- Middle member of a coupling between a servo and a flipper shaft that may stand 0.6 mm out of line.
- Servo side: a 12.7 mm brass hub with a slot 3.05 mm wide and 2.5 mm deep across its face.
- Shaft side: an 8 mm steel shaft ending in a tongue 3 mm wide and 3 mm long, with 0.5 mm lead-ins.
- Distance between the hub's face and the shaft's shoulder: 5.4 mm.
- Torque: 1 N m continuous, 3.2 N m peak, reversing through 45 degrees each way.
- Dry, greased space.
- 60 a year.

Two sliding keys at right angles pass torque while the axes stay offset. The disc therefore has a 3 mm dog on one face for the hub's slot, and a 3.05 mm slot square to it on the other for the shaft's tongue. The 5 mm body leaves 0.2 mm of end clearance on each side.

Brass C360 slides well on the shaft's steel with grease and machines cleanly. The hub is brass too, and like metals wear each other faster, so the dog depends more on the grease; its longer contact carries about half the tongue's pressure. The disc is parted from 12.7 mm bar, then its dog and slot are milled.

The short tongue is the hardest-loaded contact. Over 7.4 mm of length and 2.3 mm of depth, 3.2 N m gives an edge pressure of 6 × 3200 / (2.3 × 7.4²) = about 150 MPa. At the continuous torque it is under 50. The 0.05 mm of play at each key adds up to about 0.6 degrees of backlash each way. Chamfers on the dog help blind assembly.

CAD program (build123d, mm):

```python
"""Coupling disc."""

from build123d import *

COUPLING_D = 12.7
COUPLING_DISC = 5
DOG_WIDE, DOG_PLAY, DOG_LONG = 3, 0.05, (2.5, 3)  # the disc's dog in the hub, and the shaft's in the disc
LEAD_IN = 0.5
DOWN = (Align.CENTER, Align.CENTER, Align.MAX)

with BuildPart() as disc:
    with BuildSketch():
        Circle(COUPLING_D / 2)
    extrude(amount=COUPLING_DISC)
    with BuildSketch():
        Circle(COUPLING_D / 2)
        Rectangle(DOG_WIDE, 2 * COUPLING_D, mode=Mode.INTERSECT)
    extrude(amount=-DOG_LONG[0])
    chamfer(disc.edges().filter_by(Axis.Y).group_by(Axis.Z)[0], LEAD_IN)
    with Locations((0, 0, COUPLING_DISC)):
        Box(2 * COUPLING_D, DOG_WIDE + DOG_PLAY, DOG_LONG[1], align=DOWN, mode=Mode.SUBTRACT)

result = disc.part
```
